- Clear front cover of an underwater lamp; it also keeps the lamp dry.
- Datum: the front face of the lamp base's flange, which is 36 mm across.
- Base: neck 31 mm across up to 4 mm, then an M30 x 1 outside thread from 6 mm to the flat end face at 14.5 mm.
- An O-ring 31 x 2.5 mm lies on the flange round the neck and needs a gap of 2 mm.
- An LED board 25 mm across is screwed to the end face; its screw heads stand 3.6 mm above that face.
- Light leaves straight ahead.
- Pressure: 15 bar outside.
- The cover has to unscrew for repairs.
- 400 a year.

One clear piece that is both window and housing needs a single seal. Acrylic is clear, can be threaded and polishes well. The lens is turned from cast rod.

The flat front is 6 mm thick over a 26 mm opening. Taken as simply supported, it sees about 9 MPa (1.27 x 1.5 x 13² / 6²). The side wall is 5 mm, and 2.4 mm at the mouth that passes over the neck, where hoop stress is 11 MPa (1.5 x 18 / 2.4).

An inner shoulder lands on the base's end face. This stop, and not the fitter's hand, sets the 2 mm gap and squeezes the 2.5 mm cord by a fifth. The water's push also goes into that shoulder, so it does not load the thread.

The 26 mm bore clears the LED board by 0.5 mm all round. The front edge is rounded to 2.5 mm.

The model, in build123d:

```python
"""Lamp lens. z runs forward from the back of the lamp base, 3.5 mm behind the front face of its flange."""

from functools import cache
from build123d import *

LAMP_D = 36
LAMP_L = 39
LAMP_RIM = 5.5
LAMP_BASE = 18
LENS_T = 6


def outline(plane, *path):
    """A closed sketch. A point is (u, v), (u, v, "C", chamfer) or (u, v, "R", fillet); a number between two points is the radius of an arc."""
    with BuildSketch(plane) as sketch:
        with BuildLine():
            last, radius = path[0], None
            for item in (*path[1:], path[0]):
                if not isinstance(item, tuple):
                    radius = item
                    continue
                RadiusArc(last[:2], item[:2], radius) if radius else Line(last[:2], item[:2])
                last, radius = item, None
        make_face()
        for u, v, kind, size in (p for p in path if isinstance(p, tuple) and len(p) == 4):
            corner = sketch.vertices().sort_by_distance((u, v, 0))[0]
            chamfer(corner, size) if kind == "C" else fillet(corner, size)
    return sketch.sketch


def profile(*path):
    """The half section (radius, z) of a turned piece."""
    return outline(Plane.XZ, *path)


def groove(r, root, start, end):
    return (r, start), (root, start), (root, end), (r, end)


@cache
def make_lamp_lens():
    with BuildPart() as glass:
        revolve(profile((0, LAMP_L), (LAMP_D / 2, LAMP_L, "R", 2.5), (LAMP_D / 2, LAMP_RIM), (15.6, LAMP_RIM), (15.6, 8.5), (15, 8.5), *groove(15, 15.2, 15.5, LAMP_BASE)[:3],
                        (13, LAMP_BASE), (13, LAMP_L - LENS_T), (0, LAMP_L - LENS_T)), Axis.Z)
    return glass.part


result = make_lamp_lens()
```
